Fourteen battery cells stand on the steel floor of a mower's battery box. Something must lie between them and the floor.

- Datum: the middle of the cell block, on the floor.
- Each cell measures 54 × 174 mm at its base and weighs 4.15 kg. The block reaches 192 mm fore and aft and 176 mm to each side.
- Steel end plates stand on the floor, with their inner faces 193 mm fore and aft.
- Screw heads of 13 mm stand on the floor 196 mm to each side, in the middle.
- The cells' cans must not touch the steel; the pack has 44.8 V.
- Bumps of 3 g come up through the frame. The cells should not rattle or wear.
- 2 to 3 mm of height is free.
- 200 a year.

It must insulate and cushion at once, and it stays in a closed box for years. A sheet of EPDM rubber does both and doesn't mind damp.

The cells weigh 14 × 4.15 = 58 kg and rest on 0.13 m². In a 3 g bump that is 1,710 N / 131,500 mm² = 0.013 MPa, so even a thin sheet is hardly squeezed. I take 2 mm.

The mat is 385 × 356 mm. Fore and aft it passes the cells by 0.5 mm and stays 0.5 mm short of the end plates, so they can stand on bare steel. To the sides it passes the cells by 2 mm, which keeps their lower edges off the floor, and it ends 11.5 mm before the screw heads.

It is one rectangle with 3 mm corner radii, laser-cut from sheet without a tool.

The part in build123d (millimetres):

```python
"""Cell mat. Insulates and cushions the cells' bottoms. X points forward and z = 0 is the floor; the middle of the cell block lies at x = -40, y = 0."""

import math
from build123d import *

CELL = (54, 174, 204)
SEPARATOR_T = 1
CELL_FIRST = -205
CELL_ROW = 89
MAT_T = 2
CELL_PITCH = CELL[0] + SEPARATOR_T


def outline(plane, points):
    """A face through corners (u, v), or (u, v, radius) where the corner is round."""
    corners, edges, runs = [Vector(p[0], p[1]) for p in points], [], []
    for k, corner in enumerate(corners):
        a, b = (corners[k - 1] - corner).normalized(), (corners[(k + 1) % len(corners)] - corner).normalized()
        r, half = points[k][2] if len(points[k]) > 2 else 0, math.radians(a.get_angle(b)) / 2
        runs.append([corner + a * (r / math.tan(half)), corner + (a + b).normalized() * (r / math.sin(half) - r), corner + b * (r / math.tan(half))] if r else [corner])
    for run, following in zip(runs, runs[1:] + runs[:1]):
        edges += [Edge.make_three_point_arc(*run)] if len(run) > 1 else []
        edges += [Edge.make_line(run[-1], following[0])] if (run[-1] - following[0]).length > 1e-6 else []
    return Face(Wire(edges)).moved(Location(plane))


def oblong(xs, ys, radius):
    return [(xs[0], ys[0], radius), (xs[1], ys[0], radius), (xs[1], ys[1], radius), (xs[0], ys[1], radius)]


def prism(plane, points, start, end):
    return Solid.extrude(outline(plane.offset(start), points), plane.z_dir * (end - start))


CELL_X = [CELL_FIRST + k * CELL_PITCH for k in range(7)]
STACK_X = (CELL_X[0] - CELL[0] / 2 - SEPARATOR_T, CELL_X[-1] + CELL[0] / 2 + SEPARATOR_T)

half = CELL_ROW + CELL[1] / 2 + 2
with BuildPart() as mat:
    add(prism(Plane.XY, oblong((STACK_X[0] + 0.5, STACK_X[1] - 0.5), (-half, half), 3), 0, MAT_T))

result = mat.part
```
